In each ankle of a 43 kg walking robot a small joint block lets the foot pitch ±40° about y and roll ±15° about x, with the roll axis 15 mm below the pitch axis. Measured from the pitch axis's centre, the shank's lugs face it at y = ±19 mm and the foot's lugs at x = ±19 mm; 10 mm pivots run through on both axes, in composite bushes 12 mm outside and 9 long over all, with flanges 18 across and 1 thick. The ankle's push rods pull the foot against it, so it carries up to 5 kN along the leg, plus 50 N m of twist about the leg, indoors and without regular greasing; 800 are needed a year.

Two crossing bores only 15 mm apart decide this part. With 12 mm bores for the bushes, 3 mm of metal is left between them, and that place carries the leg's load. I therefore use 42CrMo4 rather than aluminium.

The shape is two barrels of 20 mm, which leaves 4 mm round each bore, joined by a 16 mm square block. Investment casting gives it nearly finished; only the four ends are faced and the two bores drilled, reamed and chamfered.

Each barrel is 35.9 mm long. With two 1 mm flanges that leaves 0.05 mm of end play a side between lugs 38 apart. Sharp mouths on the bores would lose that play: they foul the fillet under each bush's flange, which then stands off the barrel. All four mouths therefore have a chamfer of 1.2 mm at 45°, and the flange sits flat on the ring from 14.4 to 18 mm across. Of each bush's 9 mm the flange and the chamfer then leave 6.8 mm to bear, so at 5 kN the two bushes on an axis bear 5000 / (2 × 10 × 6.8) = 37 MPa. The twist adds a couple of about 50 / 0.027 = 1.9 kN on the bushes. The steel is blackened against rust.

The part in build123d (millimetres):

```python
"""Ankle cross."""

import math
from collections import namedtuple
from build123d import *

LEAD = 0.4  # lead-in chamfer
PITCH = {2.5: 0.45, 3: 0.5, 4: 0.7, 5: 0.8, 6: 1, 8: 1.25, 10: 1, 16: 1}  # ISO 261
X, Y, Z = Vector(1, 0, 0), Vector(0, 1, 0), Vector(0, 0, 1)
CROSS_DROP = 15
SLOT_PLAY = 0.04
ANKLE_GAP = 19
BUSH = (10, 12, 9, 18)
BUSH_CHAMFER = 1.2  # at each bore's mouth, clear of the fillet under a bush's flange
CROSS_BARREL = 20
Cut = namedtuple("Cut", "kind at way d depth along", defaults=(Vector(),))  # a machined round feature: its mouth, its way into the piece, and a slot's straight length
Casting = namedtuple("Casting", "body room recesses parting")  # outer body, what the core forms, what the cavity forms, parting plane


def block(x0, x1, y0, y1, z0, z1):
    return Solid.make_box(abs(x1 - x0), abs(y1 - y0), abs(z1 - z0), Plane((min(x0, x1), min(y0, y1), min(z0, z1))))


def post(d, at, way, length, draft=0):
    plane = Plane(Vector(at), z_dir=way)
    return Solid.make_cone(d / 2, d / 2 + length * math.tan(math.radians(draft)), length, plane) if draft else Solid.make_cylinder(d / 2, length, plane)


def chamfered(profile):
    """Points (radius, z) of a closed profile given as (diameter, z) or (diameter, z, chamfer)."""
    corners, points = [Vector(p[0] / 2, p[1]) for p in profile], []
    for k, (given, here) in enumerate(zip(profile, corners)):
        neighbours = corners[k - 1], corners[(k + 1) % len(corners)]
        points += [here + (n - here).normalized() * given[2] for n in neighbours] if len(given) > 2 else [here]
    return [(p.X, p.Y) for p in points]


def half_section(profile):
    """The sketch that is revolved about z."""
    return Face(Wire.make_polygon([(r, 0, z) for r, z in chamfered(profile)]))


def revolved(profile):
    return Solid.revolve(half_section(profile), 360, Axis.Z)


def tap_drill_depth(cut):
    return cut.depth + 1.6 * PITCH[cut.d]


def cutters(cuts):
    """What the tools take away. drill: a through hole; flat: a counterbore; pocket: a milled round; seat: the same with a lead-in;
    floor: a faced round; back: the same behind a wall; groove: an undercut at a pocket's floor; journal: a round left standing; ream: a dowel hole; slot: an oblong one;
    tap: a blind thread; thread: a through thread; sink: a 90 degree countersink."""
    solids = []
    for cut in cuts:
        d, depth = cut.d, cut.depth
        if cut.kind == "slot":
            a, r = cut.along.length / 2, (d + SLOT_PLAY) / 2
            solids.append(frame(cut.at, cut.way, cut.along) * joined(block(-a, a, -r, r, 0, depth), *(post(2 * r, X * end, Z, depth) for end in (a, -a))))
            continue
        if cut.kind == "tap":
            core, end = d - PITCH[d], tap_drill_depth(cut)
            side = [(d, 0), (d, depth), (core, depth), (core, end), (0, end + 0.3 * core)]
        elif cut.kind == "ream":
            side = [(d, 0), (d, depth), (d - 0.2, depth), (d - 0.2, depth + 0.6), (0, depth + 0.6 + 0.3 * (d - 0.2))]
        elif cut.kind == "sink":
            side = [(d, -depth), (d, 0), (0, d / 2)]
        elif cut.kind == "seat":
            side = [(d + 2 * LEAD, 0), (d, LEAD), (d, depth), (0, depth)]
        elif cut.kind == "journal":
            side = [(d - 2 * LEAD, 0), (d, LEAD), (d, depth), (d + 6, depth), (d + 6, -1), (0, -1)]
        else:
            side = [(d, 0), (d, depth), (0, depth)]
        solids.append(Plane(Vector(cut.at), z_dir=cut.way) * revolved([(0, side[0][1]), *side]))
    return solids


def frame(at, z_dir, x_dir=None):
    return Location(Plane(origin=Vector(at), x_dir=x_dir, z_dir=z_dir))


def whole(shapes):
    """The result of a boolean as one shape."""
    solids = shapes.solids()
    return solids[0] if len(solids) == 1 else Compound(solids)


def joined(a, *others):
    return whole(a.fuse(*others))


def parting_at(at, way):
    return Plane(Vector(at), z_dir=way)


CROSS_HALF = ANKLE_GAP - 1.05  # a bush's flange and its end play lie beside it


def cross_casting(stock=0):
    half = CROSS_HALF + stock
    body = joined(post(CROSS_BARREL, Y * -half, Y, 2 * half), post(CROSS_BARREL, (-half, 0, -CROSS_DROP), X, 2 * half), block(-8, 8, -8, 8, -CROSS_DROP, 0))
    return Casting(body, [], [], parting_at((0, 0, 0), Y))


def cross_cuts():
    mouths = [(Vector(), Y), (Vector(), -Y), (Vector(0, 0, -CROSS_DROP), X), (Vector(0, 0, -CROSS_DROP), -X)]
    return [Cut("ream", Y * CROSS_HALF, -Y, BUSH[1], 2 * CROSS_HALF + 1), Cut("ream", Vector(CROSS_HALF, 0, -CROSS_DROP), -X, BUSH[1], 2 * CROSS_HALF + 1),
            *(Cut("sink", centre + out * CROSS_HALF, -out, BUSH[1] + 2 * BUSH_CHAMFER, 0.2) for centre, out in mouths)]


casting = cross_casting()
cuts = cross_cuts()

with BuildPart() as shell:
    add(casting.body)
    for room in casting.room:
        add(room, mode=Mode.SUBTRACT)
    if casting.recesses:
        add(casting.recesses, mode=Mode.SUBTRACT)
    if cuts:
        add(cutters(cuts), mode=Mode.SUBTRACT)

result = shell.part
```
